- One of two equal spur gears that drive each other through an idler, in a flat gear case on a robot's wrist. 600 a year, two per robot.
- Datum: the shoulder of its shaft, outward positive, mm.
- Shaft: Ø10, 15.5 long, M4 thread in the end, key 3 × 3 × 12 from 2 to 14.
- Idler: module 1.5, 30 teeth, 20° pressure angle, axis 45 away, teeth from 7 to 17.
- Under the gear, four screw heads Ø7 on a 50 circle stand up to 3.
- The case wall is 31 from the shaft's axis; the cover is at 21.5. A washer and bolt head, 4.3 high together, must fit beneath it.
- Torque 6.4 N·m at peak, 3,400 rpm, both directions, greased.

Centres of 45 mm with a 30-tooth idler make this a 30-tooth gear too, 48 mm over the tips. It clears the case wall by 7.

Its teeth reach out over the screw heads below, so they can't start at the shoulder. A 20 mm hub lifts them to 7 mm, 4 above the heads. They end at 16, which makes them 9 mm wide and keeps them within the idler's face.

The total length of 16 is half a millimetre more than the shaft, so the end washer clamps the gear firmly. Bolt and washer end at 20.3, leaving 1.2 under the cover.

Peak tooth force is 6.4 / 0.0225 = 284 N. That gives 284 / (9 × 1.5 × 0.36) = 58 MPa at the root.

The blank is turned from 42CrMo4, hobbed and broached for the key. The teeth are induction hardened against wear, and the bore is ground afterwards so that it runs true to the shaft.

The model, in CadQuery:

```python
"""Cross gear."""

import math
import cadquery as cq

LEAD_IN = 0.5
KEY_WIDTH, KEY_HEIGHT, KEY_SUNK = 3, 3, 1.8  # DIN 6885 A
PRESSURE_ANGLE = 20
BACKLASH = 0.18

MODULE, COUNT, START, END = 1.5, 30, 7, 16
BORE, HUB = 10, 20


def polar(radius, angle):
    return radius * math.cos(math.radians(angle)), radius * math.sin(math.radians(angle))


def flank(module, count, backlash, past=0.0):
    """Points (radius, half the tooth's angle) up an involute flank."""
    pitch, alpha = module * count / 2, math.radians(PRESSURE_ANGLE)
    base, root, tip = pitch * math.cos(alpha), pitch - 1.25 * module, pitch + module + past
    points = []
    for k in range(6):
        r = root + (tip - root) * k / 5
        roll = math.acos(min(base / r, 1))
        points.append((r, math.degrees((math.pi * module - backlash) / (4 * pitch) + math.tan(alpha) - alpha - math.tan(roll) + roll)))
    return points


def cut_teeth(blank):
    """Spur teeth, the first on +x."""
    side, step = flank(MODULE, COUNT, BACKLASH, 0.1), 360 / COUNT
    low, high = [polar(r, a) for r, a in side], [polar(r, step - a) for r, a in side]
    gap = (
        cq.Workplane("XY", origin=(0, 0, START - 1))
        .moveTo(*low[0])
        .spline(low[1:], includeCurrent=True)
        .lineTo(*polar(side[-1][0] + 1, step / 2))
        .lineTo*high[-1:] if False else None
    ) if False else (
        cq.Workplane("XY", origin=(0, 0, START - 1))
        .moveTo(*low[0])
        .spline(low[1:], includeCurrent=True)
        .lineTo(*polar(side[-1][0] + 1, step / 2))
        .lineTo(*high[-1])
        .spline(high[-2::-1], includeCurrent=True)
        .close()
        .extrude(END - START + 2)
    )
    gaps = [gap.val().rotate(cq.Vector(0, 0, 0), cq.Vector(0, 0, 1), k * step) for k in range(COUNT)]
    return blank.cut(cq.Workplane("XY").newObject(gaps))


tip = MODULE * (COUNT + 2) / 2
keyway_top = BORE / 2 + KEY_HEIGHT - KEY_SUNK + 0.2

blank = (
    cq.Workplane("XZ")
    .polyline([
        (BORE / 2 + LEAD_IN, 0),
        (HUB / 2 - LEAD_IN, 0),
        (HUB / 2, LEAD_IN),
        (HUB / 2, START),
        (tip - LEAD_IN, START),
        (tip, START + LEAD_IN),
        (tip, END - LEAD_IN),
        (tip - LEAD_IN, END),
        (BORE / 2 + LEAD_IN, END),
        (BORE / 2, END - LEAD_IN),
        (BORE / 2, LEAD_IN),
    ])
    .close()
    .revolve(360, (0, 0, 0), (0, 1, 0))
)
keyway = cq.Workplane("XY").box(keyway_top, KEY_WIDTH, END, centered=(False, True, False))

result = cut_teeth(blank).cut(keyway)
```
